This screw drives a small plastic nut back and forth in a linear slide. Positions in mm along x, from the housing's tip face.

1. Ball bearing at x 0.3 to 1.5: bore 1.495 to 1.500, inner ring 2.2 outside. It locates the screw both ways.
2. Nut, working between x 2.3 and 36.7: acetal, four starts, right-handed, pitch 0.6, 60° thread, 2.24 inside and 2.86 at its root.
3. Bronze bush at x 37.65 to 39.45, bore 2.0.
4. Driving disc at x 39.8 to 41.8, with a 2.0 hole narrowed to 1.54 by two flats. Nothing may reach past x 41.8.

Torque is 3.7 mN·m at up to 195 rpm, with up to 20 N of axial load either way. The plastic housing may put the bush and disc 0.2 off in x. The shop's rolling dies make single starts only. Greased, indoors; 200,000 a year.

Rolling would be quickest, but the dies make single starts only, so the four starts are cut. 303 stainless cuts cleanly and doesn't rust in an open slide. The bar is ground to the 2.7 mm crest diameter, and thread and journals are turned between collet and centre so that they run true. Polishing then smooths the flanks for the plastic nut.

Grooves are 0.3 mm deep, leaving a 2.1 mm core that clears the nut's crests.

Against a pull away from the tip, only the bearing's press holds the screw. Its journal is therefore ground last, to 1.502 to 1.506 mm, which is 0.002 to 0.011 mm tight. A 2.0 mm shoulder takes thrust the other way and stays inside the inner ring's 2.2 mm.

The drive end floats: a 1.96 mm journal in the bush, thread ending 0.25 mm short of it, and flats 1.5 mm across that reach 1.75 mm into the disc.

CAD program (FreeCAD, mm):

```python
"""Lead screw. Its z is the product's x."""

import math
import FreeCAD as App
import Part
from FreeCAD import Vector

END_PLAY = 0.05
RECESS_X = 0.3
BEARING_BORE = 1.5
BEARING_W = 1.2
BEARING_GRIP = 0.005  # the journal is ground to m5
CASE_X = 47.0
FACE_W = 1.2
PAD_H = 0.5
PLANET_W = FACE_W + PAD_H
CARRIER_T = 0.8
OUTPUT_T = 2.0
WASHER_T = 0.3
BUSH_L = 1.8
SPACER_T = 0.8
SPACER_X = CASE_X - SPACER_T
STAGE_1_X = SPACER_X - END_PLAY - PLANET_W
CARRIER_X = STAGE_1_X - END_PLAY - CARRIER_T
STAGE_2_X = CARRIER_X - END_PLAY - PLANET_W
OUTPUT_X = STAGE_2_X - END_PLAY - OUTPUT_T
GEAR_FLOOR_X = OUTPUT_X - END_PLAY - WASHER_T
BUSH_X = GEAR_FLOOR_X - BUSH_L
THREAD_D = 2.7
PITCH, STARTS = 0.6, 4
LEAD = PITCH * STARTS
THREAD_DEPTH, THREAD_ROOT_W, THREAD_ANGLE = 0.3, 0.14, 60
SCREW_FLOAT = 0.25  # free length at the bush and in the driving disc, for the housing's scatter and growth
THREAD_X = (2.3, BUSH_X - SCREW_FLOAT)
SHOULDER_X, SHOULDER_D = RECESS_X + BEARING_W, 2.0
JOURNAL_D, END_CHAMFER = 1.96, 0.15
THREAD_CHAMFER = (THREAD_D - JOURNAL_D) / 2
FLAT_L = 2.0
FLATS_W = 1.5
DRIVE_END_X = OUTPUT_X + FLAT_L - SCREW_FLOAT
CENTRE_D = 1.0  # centre hole


def slope(angle):
    return math.tan(math.radians(angle))


def thread_turn(root_r, root_w, top_r):
    """One turn of one start, from z = 0: a trapezoid that widens outward, swept along the helix."""
    top_w = root_w + 2 * (top_r - root_r) * slope(THREAD_ANGLE / 2)
    # makeHelix has a fixed tolerance: drawn large and scaled down, the turns meet end to end
    enlargement = 1000
    path = Part.makeHelix(LEAD * enlargement, LEAD * enlargement, root_r * enlargement)
    path.scale(1 / enlargement)
    profile = Part.makePolygon([
        Vector(root_r, 0, -root_w / 2),
        Vector(top_r, 0, -top_w / 2),
        Vector(top_r, 0, top_w / 2),
        Vector(root_r, 0, root_w / 2),
        Vector(root_r, 0, -root_w / 2),
    ])
    return path.makePipeShell([profile], True, True)


def thread_places(z0, z1):
    """For each start, the places of the turns that reach between z0 and z1."""
    crests = range(math.floor((z0 - LEAD) / PITCH), math.ceil(z1 / PITCH) + 1)
    return [[Vector(0, 0, k * PITCH) for k in crests if k % STARTS == start] for start in range(STARTS)]


groove = thread_turn(THREAD_D / 2 - THREAD_DEPTH, THREAD_ROOT_W, THREAD_D / 2 + END_PLAY)

bearing_r = (BEARING_BORE + BEARING_GRIP) / 2
section = [
    (0, RECESS_X),
    (bearing_r - END_CHAMFER, RECESS_X),
    (bearing_r, RECESS_X + END_CHAMFER),
    (bearing_r, SHOULDER_X),
    (SHOULDER_D / 2, SHOULDER_X),
    (SHOULDER_D / 2, THREAD_X[0]),
    (THREAD_D / 2, THREAD_X[0]),
    (THREAD_D / 2, THREAD_X[1] - THREAD_CHAMFER),
    (JOURNAL_D / 2, THREAD_X[1]),
    (JOURNAL_D / 2, DRIVE_END_X - END_CHAMFER),
    (JOURNAL_D / 2 - END_CHAMFER, DRIVE_END_X),
    (CENTRE_D / 2, DRIVE_END_X),
    (0, DRIVE_END_X - CENTRE_D / 2 / slope(30)),
]
outline = Part.makePolygon([Vector(r, 0, z) for r, z in section + section[:1]])
screw = Part.Face(outline).revolve(Vector(0, 0, 0), Vector(0, 0, 1), 360)

for places in thread_places(*THREAD_X):
    screw = screw.cut([groove.translated(place) for place in places])

flats = [
    Part.makeBox(THREAD_D, THREAD_D, FLAT_L, Vector(x, -THREAD_D / 2, DRIVE_END_X - FLAT_L))
    for x in (-FLATS_W / 2 - THREAD_D, FLATS_W / 2)
]
screw = screw.cut(flats)

result = screw
Part.show(result)
```
